Free on a 15 mm shaft in a robot's shoulder, this part takes a wrist motor's drive from a pinion and passes it to a chain, with up to 4.8 N m in both directions. Measured along the shaft from the arm's middle, it runs on two ball bearings (15 × 24 × 5 mm) whose outer ends lie at 7 and 29 mm; the pinion has 22 teeth of module 1, lies between 23.5 and 29.5 mm at 55 mm centre distance, and must be geared down 4:1. The chain has 4.76 mm pitch and 2.38 mm inner width, runs at 12.5 mm and drives a 28-tooth sprocket 1:1. A fixed disc begins at 30.3 mm, and a block stands 52.7 mm from the axis. Play shows directly at the tool. The yearly need is 600.

Gear and sprocket always turn together, so I make them one piece; a joint between them would only add play. C45 is turned to shape, the sprocket is milled, and the spur teeth are hobbed and hardened.

A 4:1 ratio from 22 teeth gives 88, and 1 × (88 + 22) / 2 = 55 mm matches the centres. The rim is 5 mm wide. The tooth force is 4.8 / 0.044 = 109 N, which gives roughly 50 MPa at the root. Teeth are cut 0.02 mm thin, so the play can be set small.

The 28-tooth sprocket is 2 mm thick, to enter the chain's 2.38 mm. A 32 mm hub holds a bearing in each end, 22 mm overall, with a 20.4 mm lip between them. Six 20 mm windows take about 74 g out of the web and leave bridges 9.5 mm wide.

The part in CadQuery (millimetres):

```python
"""Wrist wheel. Spur wheel and sprocket in one, free on the elbow's drive shaft."""

import math
import cadquery as cq

LEAD = 0.4
PRESS = {24: 0.012}  # interference of a bearing ring, by its diameter
LINK_BEARING = (15, 24, 5)
FINE = dict(pitch=4.7625, roller=2.48, tooth=2, teeth=28)  # ANSI 15
UPPER_ROW = 12.5
CLUSTER_D = 32
WHEEL_Z = (7, 29)
WHEEL_FACE = 5
MODULE = 1
WHEEL_TEETH = 88
BACKLASH = 0.02


def polar(r, angle):
    return r * math.cos(math.radians(angle)), r * math.sin(math.radians(angle))


def turned(p, angle):
    return polar(math.hypot(p.x, p.y), math.degrees(math.atan2(p.y, p.x)) + angle)


def tight_bore(d):
    return d - PRESS[d]


def pitch_radius(chain):
    return chain["pitch"] / 2 / math.sin(math.pi / chain["teeth"])


def tip_radius(chain):
    return round(pitch_radius(chain) + 0.4 * chain["roller"], 1)


def sprocket_outline(chain, z):
    """A roller seat lies on +x; each flank is struck from the next roller."""
    step, r, tip = 360 / chain["teeth"], pitch_radius(chain), tip_radius(chain)
    bed = chain["roller"] / 2 + 0.04
    flank = chain["pitch"] - bed
    here, there = cq.Vector(r, 0), cq.Vector(*polar(r, step))
    rise = step - math.degrees(math.acos((tip ** 2 + r ** 2 - flank ** 2) / (2 * tip * r)))
    start, top = here + (there - here).normalized() * bed, cq.Vector(*polar(tip, rise))
    bulge = there + ((start + top) * 0.5 - there).normalized() * flank

    def other(p):
        return cq.Vector(p.x, -p.y)

    outline = cq.Workplane("XY", origin=(0, 0, z)).moveTo(*polar(tip, -rise))
    for k in range(chain["teeth"]):
        turn = k * step
        outline = (
            outline
            .threePointArc(turned(other(bulge), turn), turned(other(start), turn))
            .threePointArc(polar(r - bed, turn), turned(start, turn))
            .threePointArc(turned(bulge, turn), turned(top, turn))
            .threePointArc(polar(tip, turn + step / 2), polar(tip, turn + step - rise))
        )
    return outline.close()


def half_tooth(module, teeth, r):
    """Half the angle of a 20 degree involute tooth at radius r, in degrees."""
    pressure = math.radians(20)
    roll = math.acos(min(module * teeth / 2 * math.cos(pressure) / r, 1))
    return math.degrees((math.pi / 2 - BACKLASH / module) / teeth + math.tan(pressure) - pressure - math.tan(roll) + roll)


def gear_outline(teeth, z):
    """A tooth lies on +x."""
    tip, root, step = MODULE * (teeth / 2 + 1), MODULE * (teeth / 2 - 1.25), 360 / teeth
    middle = (root + tip) / 2

    def at(r, side, k):
        return polar(r, k * step + side * half_tooth(MODULE, teeth, r))

    outline = cq.Workplane("XY", origin=(0, 0, z)).moveTo(*at(root, -1, 0))
    for k in range(teeth):
        outline = (
            outline
            .threePointArc(at(middle, -1, k), at(tip, -1, k))
            .threePointArc(at(tip, 0, k), at(tip, 1, k))
            .threePointArc(at(middle, 1, k), at(root, 1, k))
            .threePointArc(polar(root, (k + 0.5) * step), at(root, -1, k + 1))
        )
    return outline.close()


def bearing_pair(bearing, z0, z1):
    """The bore of a hub that holds a bearing in each end, from z1 back to z0."""
    bore, outside, width = bearing
    r, lip = tight_bore(outside) / 2, outside / 2 - (outside - bore) / 5
    return (
        cq.Workplane("XZ")
        .polyline([
            (0, z1), (r + 0.3, z1), (r, z1 - 0.3), (r, z1 - width), (lip, z1 - width),
            (lip, z0 + width), (r, z0 + width), (r, z0 + 0.3), (r + 0.3, z0), (0, z0),
        ])
        .close()
        .revolve(360, (0, 0, 0), (0, 1, 0))
    )


WHEEL_WINDOWS = (59, 6, 20)  # circle, count, size

wheel = (
    gear_outline(WHEEL_TEETH, WHEEL_Z[1] - WHEEL_FACE)
    .extrude(WHEEL_FACE)
    .faces(">Z")
    .workplane(origin=(0, 0, WHEEL_Z[1]))
    .polarArray(WHEEL_WINDOWS[0] / 2, 0, 360, WHEEL_WINDOWS[1])
    .hole(WHEEL_WINDOWS[2])
)
sprocket = sprocket_outline(FINE, UPPER_ROW - FINE["tooth"] / 2).extrude(FINE["tooth"])

result = (
    cq.Workplane("XY", origin=(0, 0, WHEEL_Z[0]))
    .circle(CLUSTER_D / 2)
    .extrude(WHEEL_Z[1] - WHEEL_FACE - WHEEL_Z[0])
    .faces("<Z")
    .edges()
    .chamfer(LEAD)
    .union(sprocket)
    .union(wheel)
    .cut(bearing_pair(LINK_BEARING, *WHEEL_Z))
)
```
